An engine's gearbox end rests on a bar that can be slid in and out by 30 mm each way. Your part guides that bar and carries it from the fixture's rear cross bar.

Measure from the cross bar's rear face, which is 40 mm high; two 10 mm blocks above and below it bring the joint to 60 mm. The sliding part of the bar is 49.5 mm square with bevelled corners and a shallow groove underneath. A 10 mm stop pin points down from it, 100 mm from the face at mid-travel, and has to end the travel both ways. The rest carries 1.1 kN, 650 mm from the face at mid-travel. A lug on top of the bar comes to within 172 mm of the face when the bar is fully in. The adjustment is made by hand, unloaded. One per vehicle, twelve a year.

Stock square tube already has the shape: 60 x 60 x 5 mm leaves a 50 mm bore, 0.25 mm clear on each side of the bar. That is nominal: stock tube may be 0.6 mm off on its side and 0.5 mm on each wall, enough to jam the bar. So I take only a length whose bore measures 49.8 to 50.3 mm both ways, and try the bar in each piece before welding; a year's sleeves need just over 2 m. I saw S235 tube 170 mm long, which stops 2 mm short of the lug, and weld it to the cross bar and its two blocks.

With the bar fully out, the load acts 680 mm from the root: 1,100 x 680 = 750 N m, about 45 MPa in the tube.

The stop is a slot milled in the lower wall, 11 mm wide and 70 mm long, centred 100 mm from the face. Less the 10 mm pin, that gives 30 mm each way. The tube's weld seam is laid in this wall too, where the bar's groove clears it, so the bore of a tube picked this way needs no machining. Tumbling takes off the burrs before welding and paint. The tightest tube leaves the bar only 0.3 mm, and the weld may draw the bore in at the root, so the bar is tried again after welding and any tight spot filed. Paint 0.08 mm thick on both faces of bore and bar would also use up that play, so mouth and slot are plugged for painting, and the bore is greased instead.

CAD program (build123d, mm):

```python
"""Tail sleeve. Its seam lies in the middle of the lower wall.

The cross bar's rear face lies at y = 350, and y runs to the rear; z is up from the tube's axis.
"""

from build123d import *

SLEEVE = (60, 60, 5)
SLEEVE_Y = (350, 520)
TAIL_PIN_Y = 450
TAIL_TRAVEL = 30


def slab(w, h, r, on=Plane.XY, at=(0, 0), wall=0):
    """A rectangle with round corners; with a wall, a tube's section."""
    with BuildSketch(on) as sketch:
        with Locations(at):
            RectangleRounded(w, h, r) if r else Rectangle(w, h)
            if wall:
                RectangleRounded(w - 2 * wall, h - 2 * wall, r - wall, mode=Mode.SUBTRACT)
    return sketch.sketch


def tube(w, h, wall, on=Plane.XY):
    return slab(w, h, 2 * wall, on, wall=wall)


TAIL_SLOT = (2 * TAIL_TRAVEL + 10, 11)

with BuildPart() as sleeve:
    extrude(tube(*SLEEVE, Plane.XZ.offset(-SLEEVE_Y[0])), SLEEVE_Y[0] - SLEEVE_Y[1])
    with BuildSketch():
        with Locations((0, TAIL_PIN_Y)):
            SlotOverall(*TAIL_SLOT, rotation=90)
    extrude(amount=-SLEEVE[1], mode=Mode.SUBTRACT)

result = sleeve.part
```
